Design the end cap that holds a robot's track frame together. It sits on the outside of a side plate and is pulled against it by one central M10 countersunk screw.

- In 20 places the plate has a 16 mm hole, filled by a pivot pin that ends 0.5 mm below the plate's face.
- In 4 places the hole is 25 mm across. It is filled by a sleeve that also ends 0.5 mm below, round a stub that ends 2 mm below.
- One cap must suit both, and must press on the plate alone.
- At the front pivots a wheel turns 9 mm outside the plate's face, so nothing may reach it.
- At two of the 25 mm holes another wheel turns only 3 mm outside the plate. Its rim passes 17.7 mm from the screw's axis.
- Outward load: up to 1 kN.
- It is in plain view, and meets mud and stones.
- Yearly need: 1,440.

The larger hole sets the diameter. At 30 mm the cap overlaps a 25 mm hole by 2.5 mm all round, and it covers the smaller one easily. It also stays 2.7 mm clear of the wheel's rim beside it. Its flat back touches only the plate, because every pin and sleeve ends below the face.

The screw sets the thickness. Its 90 degree sink opens from 11 to 22.4 mm and so needs 5.7 mm of depth. A 6 mm cap just holds that, with the head flush, and leaves 3 mm to the turning wheel.

At 1 kN the shear round a 25 mm circle is about 2 MPa, and with the screw tightened to 10 kN it is 21 MPa. Bending asks for more. Over the 25 mm hole the screw's head presses at a radius of about 8 mm and the plate carries at 12.5 mm, so 10 kN puts 10,000 x 4.5 / 2π = 7,200 N mm on the ring's section. The thin edge at the bore may yield a little, but with a plastic modulus of 57 mm³ and a yield strength of 240 MPa the cap dishes only at about 19 kN. An M10 screw at its usual torque can pull harder than that, so tighten these to 20 N m, which gives about 10 kN. Aluminium 6061-T6 is light, turns and parts quickly from bar, and takes a bronze-coloured anodised finish that resists mud. The outer edge has a 1 mm chamfer.

CAD program (FreeCAD, mm):

```python
"""Pivot cap."""

import FreeCAD as App
import Part
from FreeCAD import Vector

CLEAR = {3: 3.4, 4: 4.5, 5: 5.5, 6: 6.6, 8: 9, 10: 11, 12: 13.5}  # ISO 273 medium
SUNK_HEAD = 2.24  # ISO 10642, in diameters
PIN_SCREW = 10
CAP_D, CAP = 30, 6
d = CAP_D
screw = PIN_SCREW

cap = Part.makeCylinder(d / 2, CAP)
top_edges = [e for e in cap.Edges if abs(e.CenterOfMass.z - CAP) < 1e-6]
cap = cap.makeChamfer(1, top_edges)

hole_r = CLEAR[screw] / 2
head_r = SUNK_HEAD * screw / 2
sink = head_r - hole_r  # 90 degree countersink: as deep as it is wide
cap = cap.cut(Part.makeCylinder(hole_r, CAP))
cap = cap.cut(Part.makeCone(hole_r, head_r, sink, Vector(0, 0, CAP - sink)))

result = cap.removeSplitter()
Part.show(result)
```
